- Hinge between the two handles of a hand rivet gun.
- Datum: the outer face of the near frame cheek.
- Frame: two cheeks of 1.9 mm steel, outer faces 24.5 mm apart, with 7.2 mm holes and 0.07 mm of paint on each face.
- Lever: two legs of 1.9 mm steel between the cheeks, 2.45 to 4.35 mm in from the datum on this side and the same on the far side, with 7.2 mm holes.
- A coil spring, 16 mm inside, hangs on the pin's middle.
- Load: 5.1 kN across the pin each time a rivet breaks, 7 kN at times. The lever swings 35 degrees.
- It goes in from the near side, after the lever is in place, and must not work out.
- Greased, but exposed to damp at both ends.
- Yearly need: 100,000.

Each side of the pin carries 2.53 kN from a lever leg to a cheek, with 2.45 mm between their centres. That bends the 7 mm shank with 6.2 N·m, or 184 MPa. 23MnB4 hardened to 42 HRC bears this easily and resists wear.

The pin goes in from one side, so it has a domed head 12.5 mm wide and 2.5 mm high on the near cheek and a clip on the far one. The head is less than twice the shank's width and can be formed in a single blow. The groove is rolled, 6 mm across and 0.75 mm wide, for a bought DIN 6799 clip.

It starts 25.1 mm from the head. The painted frame takes 24.64 mm of that, and the rest is end play, so the clip doesn't pinch the cheeks. A small bevel leads the tip through four holes. Chrome plating protects the exposed ends.

The model, in CadQuery:

```python
"""Pivot pin."""

import math

import cadquery as cq

FRAME_HALF = 12.25
PIVOT_HEAD_D, PIVOT_HEAD_H, PIVOT_RIM = 12.5, 2.5, 0.8
PIVOT_D, PIVOT_TAIL, PIVOT_POINT, END_PLAY = 7, 1.5, 0.3, 0.6
CLIP_GROOVE = 6
CLIP_T = 0.7
GROOVE_W, GROOVE_AT = CLIP_T + 0.05, 2 * FRAME_HALF + END_PLAY
PIVOT_L = GROOVE_AT + GROOVE_W + PIVOT_TAIL

# domed head: radius of the crown and half the angle from its top to the rim
DOME_H = PIVOT_HEAD_H - PIVOT_RIM
DOME_R = ((PIVOT_HEAD_D / 2) ** 2 + DOME_H**2) / (2 * DOME_H)
DOME_MID = math.asin(PIVOT_HEAD_D / 2 / DOME_R) / 2

result = (
    cq.Workplane("XZ")
    .moveTo(0, PIVOT_HEAD_H)
    .threePointArc(
        (DOME_R * math.sin(DOME_MID), PIVOT_HEAD_H - DOME_R * (1 - math.cos(DOME_MID))),
        (PIVOT_HEAD_D / 2, PIVOT_RIM),
    )
    .lineTo(PIVOT_HEAD_D / 2, 0)
    .lineTo(PIVOT_D / 2, 0)
    # clip groove
    .lineTo(PIVOT_D / 2, -GROOVE_AT)
    .lineTo(CLIP_GROOVE / 2, -GROOVE_AT)
    .lineTo(CLIP_GROOVE / 2, -GROOVE_AT - GROOVE_W)
    .lineTo(PIVOT_D / 2, -GROOVE_AT - GROOVE_W)
    # pointed tail
    .lineTo(PIVOT_D / 2, PIVOT_POINT - PIVOT_L)
    .lineTo(PIVOT_D / 2 - PIVOT_POINT, -PIVOT_L)
    .lineTo(0, -PIVOT_L)
    .close()
    .revolve(360, (0, 0, 0), (0, 1, 0))
)
```
